- Job: the running surface on which the rocker of a hand-pushed telescope turns, without limit, on its ground plate.
- Datum: the vertical pivot axis.
- Above: the flat underside of a round, painted MDF plate. It is flat out to a radius of 239 mm; screw heads lie in it out to 188 mm.
- Below: three PTFE pads, 25.4 mm across, centred at a radius of 218 mm. Their faces are 1 mm below the plate.
- Load: 170 N in all on the pads.
- The user moves the telescope by small pushes, so it must start and slide smoothly.
- Outdoors, in dew, -5 to 35 °C.
- 3,000 a year.

PTFE slides well only on something hard and smooth, and paint on MDF would wear through under the pads. The track is a flat ring of phenolic laminate, 1 mm thick to fill the space above the pads, and routed from sheet.

It runs from 198 to 238 mm in radius. That leaves 7.3 mm beside the pads on both sides, keeps 10 mm clear of the screw heads and ends 1 mm inside the flat of the plate. The pressure is low: 170 N on three pads of about 445 mm² is 0.13 MPa.

The ring has no holes, because a screw head in the path would catch a pad. It is glued to the plate over its whole face, which also keeps so thin a sheet flat. One closed ring has no joint to click over.

CAD program (CadQuery, mm):

```python
"""Bearing track."""

import cadquery as cq

FOOT_R = 218
TRACK_W, TRACK_T = 40, 1  # the laminate that the pads run on

bore = 2 * FOOT_R - TRACK_W
outside = 2 * FOOT_R + TRACK_W
thick = TRACK_T

result = cq.Workplane("XY").circle(outside / 2).circle(bore / 2).extrude(thick)
```
